Design the pull-out tray that carries a 10 l liquid canister, or a waste bin, in the base of a laboratory cabinet. It must also catch leaks.

Datum: underside of the tray, centre line, front face.

- Canister 140 x 290 mm, 11 kg full; the bin is 140 x 316 mm. Behind the canister stands a leak sensor 28 mm across.
- Two slide runners below at x = ±45, each with M4 threads at y = 12 and 340.
- A plastic front panel is screwed on from inside at x = ±55, 94 and 229 mm up. People pull the drawer by its grip, 310 mm up.
- A brace of 1.5 mm stainless sheet is spot-welded in behind the front, from 44 to 237 mm up, and shares the panel's screws. Its two gussets run back inside the sides to y = 120.
- Trays stand side by side at a pitch of 160 mm. Depth available: 400 mm.

Liquids are saline, cleaning solution and blood waste. Please hold as much of a leak as the shape allows. Five to a cabinet: 1,250 a year.

Saline and cleaners rule out painted steel where a scratch may stay wet, so I use 1.5 mm stainless sheet, laser-cut, folded, welded and only then passivated.

The tray is 150 x 380 mm. That leaves 3.5 mm beside the canister (2 mm at the brace's gussets), 10 mm between neighbours, and room for the sensor at the back. Sides and back are 90 mm high. The front rises to 250 mm to meet both rows of the panel's screws; the lower row, at 94 mm, lies just above the spill level. Above the rims the front can't take the pull alone: 100 N at the grip, 220 mm higher, puts 22 N m on 142 x 1.5² / 6 = 53 mm³, or about 410 MPa, and the sheet would bend for good. So the brace must be in before the panel goes on.

The rims run on to meet at their inner edges, with 0.3 mm left each way, or 0.4 mm from edge to edge, so that the corners can be welded tight. They do so only from 4 mm up: at the foot of each corner the folds leave a hole 4 mm square, which the weld must fill too. Empty, the tray then holds 147 x 377 x 88.5 mm = 4.9 l. With the canister standing in it, there is room for only (147 x 377 - 140 x 290) x 88.5 mm = 1.3 l of a leak round it. A full canister that splits will overflow it.

The four runner holes in the floor are below the spill level, so their screws must be sealed.

The part in OpenSCAD (millimetres):

```openscad
// Base tray. Here z = 0 is the top of the cabinet's floor plate, 16 mm below the tray's underside.

$fn = 96;

THIN = 1.5;
HEAVY_H = 16;
// tray: width, length, heights of sides, front and back; x of the slides; the front's bosses
width = 150;
length = 380;
side = 90;
front = 250;
back = 90;
slides = [-45, 45];
holes = [12, 340];
bosses_x = 55;
bosses_z = [110, 245];
WELD_GAP = 0.3;
runner_clearance = 4.5;  // for 4 mm screws
front_clearance = 3.9;  // for 3.5 mm screws
eps = 0.1;

function about(middle, size) = [middle - size / 2, middle + size / 2];
function inset(span, by) = [span[0] + by, span[1] - by];

// How far a flange stops short of the corner where it meets another.
function relief(t) = 2 * t + 1;

// A box between two x, two y and two z.
module block(x, y, z) {
    translate([x[0], y[0], z[0]])
        cube([x[1] - x[0], y[1] - y[0], z[1] - z[0]]);
}

// A filled channel outline with its two lower corners rounded.
module trough(w, h, r) {
    hull() {
        for (x = [r, w - r])
            translate([x, r]) circle(r);
        translate([0, h - 1]) square([w, 1]);
    }
}

// A strip of sheet bent up at right angles at both ends, to those two heights.
// The inside radius is t.
module folded(w, left, right, t) {
    h = max(left, right);
    difference() {
        trough(w, h, 2 * t);
        translate([t, t]) trough(w - 2 * t, h, t);
        translate([-1, left]) square([w / 2 + 1, h]);
        translate([w / 2, right]) square([w / 2 + 1, h]);
    }
}

// A sheet tray with its underside at z and four rims of those heights.
// The rims run on to meet at their inner edges, for welding.
module pan(x, y, z, t, side, front, back) {
    across = inset(x, relief(t));
    along = inset(y, relief(t));

    translate([x[0], along[1], z])
        rotate([90, 0, 0])
            linear_extrude(along[1] - along[0])
                folded(x[1] - x[0], side, side, t);
    translate([across[0], y[0], z])
        rotate([90, 0, 90])
            linear_extrude(across[1] - across[0])
                folded(y[1] - y[0], front, back, t);

    rim = [z + relief(t), z + min(side, front, back)];
    for (wall = [[x[0], x[0] + t], [x[1] - t, x[1]]])
        block(wall, inset(y, t + WELD_GAP), rim);
    for (wall = [[y[0], y[0] + t], [y[1] - t, y[1]]])
        block(inset(x, t + WELD_GAP), wall, rim);
}

module tray_screws() {
    for (x = slides, y = holes)
        translate([x, y, HEAVY_H - eps])
            cylinder(d = runner_clearance, h = THIN + 2 * eps);
}

module front_screws() {
    for (x = [-bosses_x, bosses_x], z = bosses_z)
        translate([x, -eps, z])
            rotate([-90, 0, 0])
                cylinder(d = front_clearance, h = 2 * THIN + eps);
}

difference() {
    pan(about(0, width), [0, length], HEAVY_H, THIN, side, front, back);
    tray_screws();
    front_screws();
}
```
